The body of a bench centrifuge (30,000 a year) carries lid, latch and motor, and keeps spills off the electrics inside. Positions are x/y/z in mm from the bench under the rotor's axis, x forward: a base closes it at z 5, with screw towers to z 33 at -22/±43 and 54/±20, posts at 76/±11 that close the latch's cradles, and 4 mm drains at 33/-51.8 and 72/0; four rubber mounts, 10 high, 6 inside, hang a motor bracket 33 across at ±20/±25.5/38; and a 73 round motor cover stands at z 45, screwed at ±24.5/0. In x/z, the lid's 2.4 pin is at -53/42 with a 22 long spring, the latch's trunnions of 3 at 75/24.7 with a spring over 61.5/26, the front button of 12 at 86/17 and the left plug of 12 at 33/21; the lid opens 133.5 degrees, lands with 70 mJ, rests on 9 x 5 pads at x/y -15.5/±55.7, and dips a 6 x 2 switch tab at x/y 33/-51.8.

At 30,000 a year a mould pays, and forms these interfaces in one piece. I choose ABS, which is tough, with 2.2 mm walls.

A flat deck at 45 mm carries the cover. Its 38.8 mm hole leaves the bracket about 2.8 mm at its corners to sway, and a 2.5 mm kerb under the cover keeps creeping liquid from that hole. The posts below are 9.6 mm long, so the 10 mm mounts are squeezed by 0.4 mm.

A 60 mm wide block grips the hinge pin in a 2.35 mm hole, takes the spring in a notch, and stops the open lid with its rear face. The tab swings in from the front, so its slot leaves 2.4 mm there and 0.9 mm behind. Spills can drip through this slot and the latch's pocket. The base drains both and the lid switch is sealed, but the slot overhangs the end of the circuit board by 1.4 mm, and the switch's lever slopes down from the slot to a point 18 mm in from that end. The body alone does not keep this stretch dry, so I ask the board's designer for lacquer on both faces of its last 24 mm, and along the switch's foot, once the switch is soldered. Nor does the body keep the front button's tabs dry: drips from the pocket's front edge land on the button's barrel, which slopes 18 degrees down to them, so I ask the wiring's designer for a glue-lined shrink sleeve, 8 mm long, over each 4 mm tab and the start of its soldered lead. The latch's cradles are open below and in front, so it goes in before the base, whose posts close them.

Screw bosses are cored to walls of about 2 mm, against sink marks. Slides form the holes for button, plug and pin.

CAD program (build123d, mm):

```python
"""Housing."""

import math
from functools import cache
from build123d import *

DRAFT, FINE_DRAFT, SHUT_OFF = 1, 0.6, 3
UP = (Align.CENTER, Align.CENTER, Align.MIN)
DOWN = (Align.CENTER, Align.CENTER, Align.MAX)
WALL = 2.2
SHELL_ROWS = [(5, 59.3, 90.5, 64), (23, 57.5, 85, 61.8), (41, 55, 77, 58)]
DECK_ROWS = [(24, 49.5, 81.5, 57), (45, 34, 70.5, 53)]
DECK_Z = DECK_ROWS[1][0]
LEDGE_REAR, LEDGE_FRONT = (-28, 39), (80, 27.8)  # the lid's ledge falls in an S between these (x, z)
BLOCK_HALF, BLOCK_TOP = 30, 51.3
BLOCK_REAR = [(-54.5, BLOCK_TOP), (-57.4, 26)]  # the hinge block's rear face, which stops the open lid
CEILING_Z, DECK_HOLE_R = DECK_Z - WALL, 19.4
KERB_R, KERB_H = 30.6, 2.5  # keeps spills that creep under the motor cover from the deck's hole
POCKET_X, POCKET_HALF, POCKET_FRONT, POCKET_Z = 69.5, 9.7, 79.5, 35
TOWERS = [(-22, 43), (-22, -43), (54, 20), (54, -20)]
TOWER_Z = 33
BOSS_D, PILOT_D, CLEAR_D = 6.2, 2.25, 3.2  # for 2.9 mm thread-forming screws
HINGE_X = -53
HINGE_Z = 42
CHEEK_Y = BLOCK_HALF + 0.6
KNUCKLE_L = 3
PIN_D = 2.4
PIN_L = 67
PIN_HOLE_D = 2.35
TAB_X = 33
TAB_Y = -51.8
TAB_TURN = 18
TAB_W = 6
TAB_T = 2
TAB_TIP_Z = 25.9
SLOT_REAR, SLOT_FRONT, SLOT_W = -TAB_W / 2 - 0.9, TAB_W / 2 + 2.4, TAB_T + 1.2  # the tab swings in from the front
PAD_X = -15.5
PAD_Y = 55.7
PAD_TURN = 2
PAD_L = 9
PAD_W = 5
PAD_SINK = 1
COIL_Y = 12.5
NOTCH_X, NOTCH_Z, NOTCH_W, NOTCH_FALL, NOTCH_WALL = -50.2, 39.4, 23.2, 23, 1.6
PIVOT_X = 75
PIVOT_Z = 24.7
TRUNNION_Y = 12.2
CRADLE_R = 1.6
ENTRY_X = PIVOT_X + 0.8
SPRING_X = 61.5
SPRING_Z = 26
MOUNT_X = 20
MOUNT_Y = 25.5
MOUNTS = [(sx * MOUNT_X, sy * MOUNT_Y) for sx in (1, -1) for sy in (1, -1)]
POST_D = 6
POST_L = 9.6
CONE_SCREWS = [(24.5, 0), (-24.5, 0)]
BUTTON_X = 86.3
BUTTON_Z = 17
BUTTON_TILT = 18
BUTTON_D = 12
BEZEL_R = 6.8
BUTTON_FLAT = 5.1
BOARD_Y = (-50, 51.4)
BOARD_TOP = 14.4
SOCKET_AXIS = 6.5
PLUG_D = 12
BUTTON_PLANE = Plane((BUTTON_X, 0, BUTTON_Z), (0, 1, 0), Vector(1, 0, 0).rotate(Axis.Y, -BUTTON_TILT))
SOCKET_PLANE = Plane((TAB_X, BOARD_Y[1], BOARD_TOP + SOCKET_AXIS), (1, 0, 0), (0, 1, 0))
TAB_PLANE = Plane((TAB_X, TAB_Y, TAB_TIP_Z)).rotated((0, 0, TAB_TURN))
PIN_PLACES = [Pos(HINGE_X, s * (CHEEK_Y + KNUCKLE_L), HINGE_Z) * Rot(-s * 90, 0, 0) for s in (1, -1)]


def egg(z, rear, front, half, inset=0, full=3.5):
    """A section: half an ellipse in front, a fuller curve behind."""
    points = []
    for k in range(32):
        c, s = -math.cos(k * math.pi / 16), -math.sin(k * math.pi / 16)
        n, reach = (2, front) if c > 0 else (full, rear)
        r = (abs(c) ** n + abs(s) ** n) ** (-1 / n)
        points.append((r * c * (reach - inset), r * s * (half - inset), z))
    return Face(Wire([Edge.make_spline(points, periodic=True, parameters=list(range(33)))]))


def ledge_z(x):
    (x0, z0), (x1, z1) = LEDGE_REAR, LEDGE_FRONT
    t = (x - x0) / (x1 - x0)
    return z0 + (z1 - z0) * t * t * (3 - 2 * t)


def above_ledge(lift):
    (x0, z0), (x1, z1) = LEDGE_REAR, LEDGE_FRONT
    with BuildPart() as room:
        with BuildSketch(Plane.XZ.shift_origin((0, 0, lift))):
            with BuildLine():
                Bezier(LEDGE_REAR, ((2 * x0 + x1) / 3, z0), ((x0 + 2 * x1) / 3, z1), LEDGE_FRONT)
                Polyline(LEDGE_FRONT, (150, z1), (150, 200), (-150, 200), (-150, z0), LEDGE_REAR)
            make_face()
        extrude(amount=120, both=True)
    return room.part


def peg(x, y, z, d, height, draft=DRAFT):
    """A drafted round of diameter d at its free end, standing up (or hanging down) from z."""
    root = d / 2 + abs(height) * math.tan(math.radians(draft))
    return Solid.make_cone(root, d / 2, abs(height), Plane((x, y, z), z_dir=(0, 0, height)))


def pilots(places, z, depth):
    """Holes for thread-forming screws, with their mouths at z."""
    return [peg(x, y, z, PILOT_D, depth, FINE_DRAFT) for x, y in places]


def pad_places():
    fall = math.degrees(math.atan(ledge_z(PAD_X) - ledge_z(PAD_X + 1)))
    return [Pos(PAD_X, s * PAD_Y, ledge_z(PAD_X)) * Rot(0, fall, 0) * Rot(0, 0, s * (90 + PAD_TURN)) for s in (-1, 1)]


def pad_pockets():
    pocket = Pos(1, 0, -PAD_SINK) * Box(PAD_W + 2.1, PAD_L + 0.1, 8, align=UP, mode=Mode.PRIVATE)  # open to the outside
    return [place * pocket for place in pad_places()]


@cache
def housing_form(inset):
    """Shell, deck and hinge block as one solid, inset from the outside."""
    with BuildPart() as deck:
        loft([egg(*row, inset, full=4.5) for row in DECK_ROWS])
        if inset:
            split(bisect_by=Plane.XY.offset(DECK_Z - inset), keep=Keep.BOTTOM)
        else:
            fillet(deck.edges().sort_by(Axis.Z)[-1], 0.8)
    with BuildPart() as block:
        with BuildSketch(Plane.XZ) as side:
            top, foot = (x + inset for x, _ in BLOCK_REAR)
            corners = [(top, BLOCK_TOP - inset), (-45.3 - 0.7 * inset, BLOCK_TOP - inset), (-43 - 0.7 * inset, DECK_Z - inset)]
            Polygon(*corners, (-28, DECK_Z - inset), (-28, 8), (foot - 0.2, 8), (foot, BLOCK_REAR[1][1]), align=None)
            for corner, r in zip(corners, (4.6 - inset, 2.8 - inset, 3 + inset)):
                fillet(side.vertices().sort_by_distance(corner)[0], r)
        extrude(amount=BLOCK_HALF + 1, both=True)
        with BuildSketch(Plane.YZ):
            with Locations((0, DECK_Z)):
                Trapezoid(2 * (BLOCK_HALF - inset) + 1.2, 80, 90 - DRAFT)
        extrude(amount=-70, mode=Mode.INTERSECT)
    with BuildPart() as form:
        loft([egg(*row, inset) for row in SHELL_ROWS])
        add(above_ledge(-inset), mode=Mode.SUBTRACT)
        if not inset:
            fillet([e for e in form.edges().filter_by(GeomType.BSPLINE) if e.bounding_box().min.Z > 20], 0.6)
        add([deck.part, block.part])
    return form.part


def button_opening(reach=8):
    """The power button's D-shaped hole, cored along x, and the dimple round it."""
    middle = BUTTON_PLANE.offset(-WALL / 2).origin
    flat_z = (BUTTON_PLANE.offset(-WALL).origin - BUTTON_PLANE.y_dir * BUTTON_FLAT).Z - 0.1
    with BuildPart() as opening:
        with Locations(Location(middle, (0, 90, 0))):
            Cone(BUTTON_D / 2 + 0.15, BUTTON_D / 2 + 0.25, 7.5)
        split(bisect_by=Plane.XY.offset(flat_z))
        with Locations(BUTTON_PLANE):
            Cone(BEZEL_R + 0.15, BEZEL_R + 0.15 + 0.4 * reach, reach, align=UP)
    return opening.part


def socket_opening():
    return Solid.make_cone(PLUG_D / 2 + 0.3, PLUG_D / 2 + 1, 40, SOCKET_PLANE.offset(-1))  # takes the plug's grip


def latch_pocket():
    """The latch's pocket, and the slot through which its trunnions drop in."""
    with BuildPart() as pocket:
        with BuildSketch(Plane.XY.offset(SPRING_Z - 4)):
            for x, half in ((POCKET_X, POCKET_HALF), (ENTRY_X, TRUNNION_Y + 0.4)):
                with Locations((x, 0)):
                    Rectangle(POCKET_FRONT - x, 2 * half, align=(Align.MIN, Align.CENTER))
        extrude(amount=30, taper=-FINE_DRAFT)
    return pocket.part


def spring_notch(wall=0):
    """The room for the lid's spring in the hinge block, or its walls; the floor drains to the rear."""
    with BuildPart() as notch:
        with BuildSketch(Plane.XY.offset(NOTCH_Z - 10)):
            with Locations((NOTCH_X - 0.2 + wall, COIL_Y)):
                Rectangle(10, NOTCH_W + 2 * wall, align=(Align.MAX, Align.CENTER))
        extrude(amount=30, taper=-DRAFT)
        split(bisect_by=Plane((NOTCH_X, 0, NOTCH_Z)).rotated((0, -NOTCH_FALL, 0)).offset(-wall))
    return notch.part


def nut_room():
    with BuildPart() as room:
        with BuildSketch(BUTTON_PLANE.offset(-WALL)):
            Trapezoid(17, 16, 90 - DRAFT)
        extrude(amount=-2)
    return room.part


with BuildPart() as walls:  # the pocket's sides and back, with cradles for the latch's trunnions
    with BuildSketch(Plane.XY.offset(PIVOT_Z - 0.7)):
        with Locations((POCKET_X - 2, 0)):
            Rectangle(ENTRY_X - POCKET_X + 3, 2 * TRUNNION_Y, align=(Align.MIN, Align.CENTER))
    extrude(amount=22, taper=-DRAFT)
    add(housing_form(WALL / 2), mode=Mode.INTERSECT)
    with BuildSketch(Plane.YZ.offset(POCKET_X + 1)):
        with Locations((0, POCKET_Z)):
            Trapezoid(2 * POCKET_HALF + 0.9, 12, 90 - DRAFT, align=(Align.CENTER, Align.MAX))
    extrude(amount=-5, mode=Mode.SUBTRACT)
    with BuildSketch(Plane.XZ):
        with Locations((PIVOT_X - CRADLE_R, PIVOT_Z + CRADLE_R)):
            RectangleRounded(8, 8, CRADLE_R, align=(Align.MIN, Align.MAX))
    extrude(amount=15, both=True, mode=Mode.SUBTRACT)
with BuildPart() as seat:  # flat for the button's nut
    with BuildSketch(BUTTON_PLANE.offset(-WALL)):
        Circle(9.8)
        Trapezoid(19.6, 10.5, 90 + DRAFT, align=(Align.CENTER, Align.MIN))
    extrude(amount=7)
    add(housing_form(WALL / 2), mode=Mode.INTERSECT)
with BuildPart() as hinge:  # lands that guide the lid sideways, and the walls round its spring
    with BuildSketch(Plane((HINGE_X + 0.2, CHEEK_Y - 0.2, HINGE_Z), (1, 0, 0), (0, -1, 0)).rotated((FINE_DRAFT, 0, 0))):
        with Locations((0, -7)):
            SlotCenterToCenter(14, 4.2, rotation=90)
    extrude(amount=1)
    mirror(about=Plane.XZ)
    add(housing_form(WALL), mode=Mode.SUBTRACT)
    add(spring_notch(NOTCH_WALL) & housing_form(WALL / 2))
with BuildPart() as kerb:  # with two rings that locate the motor cover's bosses
    add([peg(x, y, DECK_Z, BOSS_D + 2, 1.2) - peg(x, y, DECK_Z + 2, BOSS_D - 0.1, -2) for x, y in CONE_SCREWS])
    with BuildSketch(Plane.XZ):
        with Locations((KERB_R, DECK_Z)):
            Trapezoid(1.3, KERB_H, 90 - 2 * DRAFT, align=(Align.CENTER, Align.MIN))
    revolve(axis=Axis.Z)
with BuildPart() as housing:
    add(housing_form(0))
    add(housing_form(WALL), mode=Mode.SUBTRACT)
    with BuildSketch(Plane.XY.offset(HINGE_Z + PIN_D / 2 + 0.1)):  # room for the hinge pin along the rear wall
        with Locations((HINGE_X, COIL_Y)):
            Rectangle(PIN_D + 0.2, COIL_Y + BLOCK_HALF - 3.5, align=(Align.CENTER, Align.MAX))
    extrude(amount=-10, taper=-FINE_DRAFT, mode=Mode.SUBTRACT)
    with BuildSketch(TAB_PLANE.offset(4)):  # room for the tip of the lid switch's lever
        Rectangle(TAB_W + 1, SLOT_W + 1)
    extrude(amount=-6, taper=-SHUT_OFF, mode=Mode.SUBTRACT)
    add([walls.part, seat.part, hinge.part, kerb.part])
    add([peg(x, y, CEILING_Z, POST_D, -POST_L, FINE_DRAFT) for x, y in MOUNTS])
    add([peg(x, y, CEILING_Z, BOSS_D, TOWER_Z - CEILING_Z) for x, y in TOWERS])
    add(peg(SPRING_X, 0, CEILING_Z, 3.4, -3))
    with Locations((0, 0, DECK_Z)):
        Cylinder(DECK_HOLE_R, WALL, align=DOWN, mode=Mode.SUBTRACT)
        with Locations(*CONE_SCREWS):
            Cylinder(CLEAR_D / 2, WALL, align=DOWN, mode=Mode.SUBTRACT)
    add(pilots(MOUNTS, CEILING_Z - POST_L, POST_L) + pilots(TOWERS, TOWER_Z, CEILING_Z - TOWER_Z), mode=Mode.SUBTRACT)
    add([nut_room(), latch_pocket(), button_opening(), socket_opening(), spring_notch()], mode=Mode.SUBTRACT)
    with Locations(PIN_PLACES[0]):
        Cylinder(PIN_HOLE_D / 2, PIN_L, align=DOWN, mode=Mode.SUBTRACT)
    with BuildSketch(Plane(Location(TAB_PLANE) * Rot(90, 0, 0))):  # slot for the lid's tab, flared at its ends
        Polygon((SLOT_REAR, 2), (SLOT_FRONT, 2), (SLOT_FRONT, 4.9), (SLOT_FRONT + 1.5, 7.5), (SLOT_REAR - 0.9, 7.5), (SLOT_REAR, 6), align=None)
    extrude(amount=SLOT_W / 2, both=True, mode=Mode.SUBTRACT)
    add(pad_pockets(), mode=Mode.SUBTRACT)

result = housing.part
```
